Gantry rails on our cutting table run outboard of the legs. This bracket holds a rail's end at the left-hand leg, as seen when facing either end of the table.

Origin: the leg's top outside corner, on its end face.

- Leg: flat face 172 wide, its corner rounded over the first 14. 9 mm holes 42 and 143 inboard, 37 and 63 down.
- Rail: closed tube 50 wide, 100 high, 3 wall. Its outer face is 110 outboard, its top 9 above the leg's top and its end 10 behind the leg's end face. 9 mm holes in the outer face, 40 behind that plane, 22 and 60 down. The tube's inside can be reached only through its end.
- Rollers run on the rail's outer face and come within 78 of the same plane.

Loads: 500 N down, and 200 N along the rail when the gantry is driven against its stop. Fitted with hand tools; 200 a year.

The leg's end face and the rail's outer face stand at right angles, so one folded plate joins them: 6 mm S235, laser-cut, folded and powder coated.

The push along the rail bends the plate across its thickness. At the leg bolts nearest the rail, 200 N × 155 mm / 470 mm³ gives 66 MPa. The 500 N acts in the plane of the 102 mm high plate, which is far stiffer that way.

The flange lies against the rail's outer face and ends 72 mm behind the leg's end plane, 6 mm short of the rollers. Its inside bend radius is 8 mm, and the rail's end clears it by 2 mm.

The plate would cover the open end of the tube, so it has a 31 × 59 mm window. Through it the nuts of the rail bolts are put into the tube. Over the leg the plate tapers to 51 mm. All holes are 9 mm for M8, with play to set the rail.

CAD program (build123d, mm):

```python
"""Rail bracket left."""

from build123d import *

RIGHT, BACK, UP = Vector(1, 0, 0), Vector(0, 1, 0), Vector(0, 0, 1)
LEFT = -RIGHT
SIDES = (-1, 1)
PLATE, PLATE_R = 6, 8  # legs, brackets and trucks, and their inside bend radius
PLATE_BEND = PLATE + PLATE_R
CLEAR = {3: 3.4, 4: 4.5, 5: 5.5, 6: 6.6, 8: 9, 10: 11}  # ISO 273 medium clearance holes
FRAME_W, FRAME_L, LEG_H = 1820, 3660, 815
HALF_W = FRAME_W / 2
HALF_L = FRAME_L / 2
BOLT_IN = (42, 143)  # bolt columns, from the leg's corner
BOLT_Z = (752, 778)
RAIL_X = 1020
RAIL_Z = 774
RAIL_BOLT_Y, RAIL_BOLT_Z = 1790, 19
BRACKET_IN, BRACKET_OUT, BRACKET_H, BRACKET_FLANGE = 161, RAIL_X + PLATE - HALF_W, 102, 78
BRACKET_TIP, BRACKET_KNEE = 51, 28
WINDOW_W, WINDOW_H, WINDOW_X, WINDOW_Z = 31, 59, 76.5, 760.5


def at(point, way=UP, x=None):
    """A place whose z points along way."""
    way = Vector(way)
    return Location(Plane(Vector(point), x_dir=x or (RIGHT if abs(way.Z) > 0.9 else UP.cross(way)), z_dir=way))


def facing(way, points):
    """Places for holes and fasteners on a face that looks along way."""
    return [at(point, way) for point in points]


def outline(corners):
    """A flat shape through corners (x, y) or (x, y, radius)."""
    with BuildSketch() as shape:
        Polygon(*[c[:2] for c in corners], align=None)
        for x, y, radius in [c for c in corners if len(c) == 3]:
            fillet(shape.vertices().sort_by_distance((x, y, 0))[0], radius)
    return shape.sketch


def fold(start, end, back, up, t, r, high):
    """A square bend and its flange. start to end is the sharp outside corner; the sheet lies toward back and ends r + t short of it."""
    start, end = Vector(start), Vector(end)
    with BuildPart() as flange:
        with BuildSketch(Plane(start, x_dir=back, z_dir=back.cross(up))):
            with Locations((r + t, r + t)):
                Circle(r + t)
                Circle(r, mode=Mode.SUBTRACT)
            Rectangle(r + t, r + t, align=Align.MIN, mode=Mode.INTERSECT)
            if high > r + t:
                with Locations((0, r + t)):
                    Rectangle(t, high - r - t, align=Align.MIN)
        extrude(amount=(end - start).length, dir=(end - start).normalized())
    return flange.part


def make_rail_bracket_right():
    """About the top outside corner of its leg."""
    taper = (BRACKET_H - BRACKET_TIP) / 2
    with BuildPart() as bracket:
        with BuildSketch(Plane.XZ):
            add(outline([(-BRACKET_IN, taper - BRACKET_H, 3), (-BRACKET_KNEE, -BRACKET_H, 150), (BRACKET_OUT - PLATE_BEND, -BRACKET_H),
                         (BRACKET_OUT - PLATE_BEND, 0), (-BRACKET_KNEE, 0, 150), (-BRACKET_IN, -taper, 3)]))
            with Locations(*[(-u, z - LEG_H) for u in BOLT_IN for z in BOLT_Z]):
                Circle(CLEAR[8] / 2, mode=Mode.SUBTRACT)
            with Locations((WINDOW_X, WINDOW_Z - LEG_H)):
                RectangleRounded(WINDOW_W, WINDOW_H, 2, mode=Mode.SUBTRACT)
        extrude(amount=PLATE)
        add(fold((BRACKET_OUT, -PLATE, -BRACKET_H), (BRACKET_OUT, -PLATE, 0), LEFT, BACK, PLATE, PLATE_R, BRACKET_FLANGE))
        with Locations(*facing(RIGHT, [(BRACKET_OUT, HALF_L - RAIL_BOLT_Y, RAIL_Z + s * RAIL_BOLT_Z - LEG_H) for s in SIDES])):
            Hole(CLEAR[8] / 2, PLATE)
    return bracket.part


with BuildPart() as bracket:
    mirror(make_rail_bracket_right(), about=Plane.YZ)

result = bracket.part
```
